Crews fill a drone's polyethylene tank through this part with a 50 mm nozzle, and it carries both the screw cap and a basket strainer; 50 are needed a year. Its datum is the tank's outer face, 3 mm thick, with a 78 mm hole in a flat land 93 mm across; the cap has an M85 × 2 thread, its rim ends 3 mm above that face, and its soft gasket, 84.5 mm outside, 72 mm inside and 3 mm thick, is backed 18 mm above it. The strainer hangs from a flange 71.5 mm across and 3 mm thick, with a basket 62 mm outside, and the joint to the tank must stay tight against disinfectant, slosh and daily hand tightening.

A tight joint without sealant means welding, so the neck is HDPE like the tank. At 50 a year it is turned, and being round it can be spin-welded.

A 77.8 mm spigot, 3 mm long, centres it in the hole. The 92 mm flange just fits the flat land and gives a weld ring 7 mm wide. The flange is 2 mm thick, so the cap's rim passes 1 mm above it. A relief of 82 mm diameter lets the thread run out before the flange.

The top is 16 mm up, where it presses the 3 mm gasket down to 2 mm. The lip there is flat from 72 to 83 mm, wide enough for soft sponge.

Inside the lip a recess 72 mm wide and 3 mm deep holds the strainer's flange flush, so the cap closes over it. Below that the bore is 68 mm, which passes the basket with 3 mm to spare all round.

The model, in FreeCAD:

```python
"""Filler neck."""

import FreeCAD as App
import Part
from FreeCAD import Vector

TANK_WALL = 3
FILLER_NECK = (78, 92, 85, 16, 68, 72, 83, 3)
NECK_FLANGE_T = 2
NECK_THREAD_Z = 5
NECK_RELIEF = 1.5


def spun(profile):
    """A profile of (radius, height), turned about Z."""
    points = [Vector(r, 0, z) for r, z in profile]
    half = Part.Face(Part.makePolygon(points + points[:1]))
    return half.revolve(Vector(0, 0, 0), Vector(0, 0, 1), 360)


def tank_neck(hole, flange, thread, high, inside, lip_in, lip_out, ledge):
    """A threaded neck that is spin-welded into the tank's wall. Its lip presses into the gasket, and a strainer lies on the ledge inside it."""
    spigot, relief, foot = (hole - 0.2) / 2, thread / 2 - NECK_RELIEF, NECK_FLANGE_T
    return spun([(inside / 2, -TANK_WALL), (spigot, -TANK_WALL), (spigot, 0), (flange / 2, 0), (flange / 2, foot), (relief, foot), (relief, NECK_THREAD_Z),
                 (thread / 2, NECK_THREAD_Z), (thread / 2, high - 1.5), (lip_out / 2, high), (lip_in / 2, high), (lip_in / 2, high - ledge), (inside / 2, high - ledge)])


result = tank_neck(*FILLER_NECK)
Part.show(result)
```
